Between a small motor's shaft and a soft rubber tyre sits this part, 10,000 of them a year. The shaft is 1.5 mm in diameter and plain, and ends 7 mm from the motor's face, on which a 4.7 mm boss stands 1.5 mm high; the tyre has a 5.4 mm bore, with a groove 1.2 mm wide and 0.4 mm deep round it at 4.5 mm from that face, and reaches from 1 to 7.5 mm from the face. It passes on 1.4 mN m at stall, must stay put when a knock drives it toward the motor, must keep the tyre from creeping off, and has to clear the floor, which passes 1.7 mm below the axis at 7.5 mm from the face; the axis leans 22° from upright.

At 10,000 a year a small mould pays, and acetal is tough enough to be pressed on a shaft without splitting.

The hub is 6 mm across, so the 5.4 mm tyre stretches 11 percent and grips. Its outer end is chamfered to a radius of 2.7 mm, which on the leaning axis reaches down 2.7 × sin 22° = 1.0 mm and clears the floor by 0.7 mm. A rounded ring, 1.2 mm wide and 0.4 mm high, lies in the tyre's groove and keeps the tyre from walking off. It also gives the mould its parting line.

The bore is 1.48 mm, a light press all round, with three flats 0.65 mm from the axis that bite on the 0.75 mm shaft radius. At stall they hold 1.4 / 0.75 = 1.9 N.

The bore is blind and 4.5 mm deep. The shaft bears on its floor, so the hub sits 2.5 mm from the motor's face, 1 mm clear of the boss, and a knock can't drive it further onto the shaft. A 0.8 mm vent through the floor lets the air out during pressing, and a cone at the mouth leads the shaft in.

CAD program (CadQuery, mm):

```python
"""Hub. The shaft's end bears on the floor of the bore, so that no knock drives the hub against the motor.

z = 0 is the hub's inner end, 2.5 mm from the motor's face, and z runs away from the motor.
"""

import math

import cadquery as cq

SHAFT_OUT = 7
TYRE_LENGTH = 6.5
TYRE_GAP = 1
TYRE_BORE, TYRE_STRETCH = 5.4, 0.6
HUB_FROM, HUB_CHAMFER = 2.5, 0.3  # HUB_FROM is measured from the motor's face
HUB_D, HUB_LENGTH = TYRE_BORE + TYRE_STRETCH, TYRE_GAP + TYRE_LENGTH - HUB_FROM
HUB_BORE, HUB_GRIP, HUB_FLATS, HUB_LEAD_IN, HUB_VENT = 1.48, 1.3, 3, 0.6, 0.8  # a light press all round, and flats that bite on the shaft
BARB_Z, BARB_WIDTH, BARB_HEIGHT = 2, 1.2, 0.4  # the ring that keeps the tyre on


def barb(diameter):
    """A ring that stands on that diameter."""
    low, high = (diameter / 2, -BARB_WIDTH / 2), (diameter / 2, BARB_WIDTH / 2)
    return (
        cq.Workplane("XZ")
        .moveTo(*low)
        .threePointArc((diameter / 2 + BARB_HEIGHT, 0), high)
        .lineTo(diameter / 2 - BARB_HEIGHT, high[1])
        .lineTo(diameter / 2 - BARB_HEIGHT, low[1])
        .close()
        .revolve(360, (0, 0, 0), (0, 1, 0))
    )


depth = SHAFT_OUT - HUB_FROM
bore = (
    cq.Workplane("XY")
    .circle(HUB_BORE / 2)
    .extrude(depth)
    .intersect(cq.Workplane("XY").polygon(HUB_FLATS, HUB_GRIP / math.cos(math.pi / HUB_FLATS)).extrude(depth))
)
lead_in = cq.Workplane(obj=cq.Solid.makeCone(HUB_BORE / 2 + HUB_CHAMFER, HUB_VENT / 2, HUB_LEAD_IN))

hub = (
    cq.Workplane("XY")
    .circle(HUB_D / 2)
    .extrude(HUB_LENGTH)
    .edges("%CIRCLE")
    .chamfer(HUB_CHAMFER)
    .union(barb(HUB_D).translate((0, 0, BARB_Z)))
    .cut(bore)
    .cut(lead_in)
    .faces("<Z")
    .workplane(origin=(0, 0, 0))
    .hole(HUB_VENT)
)

result = hub
```
